In a walking robot's joints, a reducer supports one side of the moving link and a ball bearing the other. This part is the pin between link and bearing. Measured from the link's face, it has a 20 mm reamed bore at least 9 mm deep to sit in, and the 30 × 42 × 7 mm bearing begins 2 mm out. The bearing's inner ring is 33.9 mm across. Its outer ring is already pressed into an 8 mm plate, which is pushed over the pin last, by hand. Foot strikes load the pin with up to 1.5 kN radially while the joint swings. A switch needs the space beyond 25 mm from the axis. Yearly need: eleven.

Two fits are needed, because one end must stay put and the other must go on by hand. The link's end is 20.04 mm, pressed 8 mm deep into the 20 mm bore. The bearing's end is 29.97 mm and takes retaining compound, so the ring slides on and then holds, without being stretched and losing its play.

Between them, a collar 2 mm thick sets the bearing's distance. At 33 mm across it touches only the inner ring. The journal is 8 mm long and ends flush with the plate.

The load acts 5.5 mm from the link's face: 1,500 × 5.5 = 8,250 N mm. A 14 mm bore leaves a section modulus of about 597 mm³ there, so bending is only 14 MPa. The bore saves about 6 g and stops 5 mm short of the outer end. The pin is turned from 7075-T6 bar, which suits the press fit.

CAD program (CadQuery, mm):

```python
"""Trunnion."""

import cadquery as cq

PRESS = 0.04  # on a spigot that is pressed in
BOND_PLAY = 0.03  # between a shaft or seat and a hub or ring that slides on or in with retaining compound
PLATE = 8
CHEEK_BEARING_BORE = 30  # 6806
TRUNNION_D, TRUNNION_DEEP, TRUNNION_COLLAR = 20, 8, 2

# A bearing is pressed on one ring only: the large ones slide onto their journals and are bonded.
JOURNAL_D = CHEEK_BEARING_BORE - BOND_PLAY

result = (
    cq.Workplane("XY")
    # collar
    .circle(16.5)
    .extrude(TRUNNION_COLLAR)
    # journal
    .faces(">Z")
    .workplane()
    .circle(JOURNAL_D / 2)
    .extrude(PLATE)
    .faces(">Z")
    .edges()
    .chamfer(0.6)
    # spigot
    .faces("<Z")
    .workplane()
    .circle((TRUNNION_D + PRESS) / 2)
    .extrude(TRUNNION_DEEP)
    .faces("<Z")
    .edges()
    .chamfer(0.5)
    # blind bore
    .faces("<Z")
    .workplane()
    .circle(7)
    .cutBlind(-(TRUNNION_DEEP + 5))
)
```
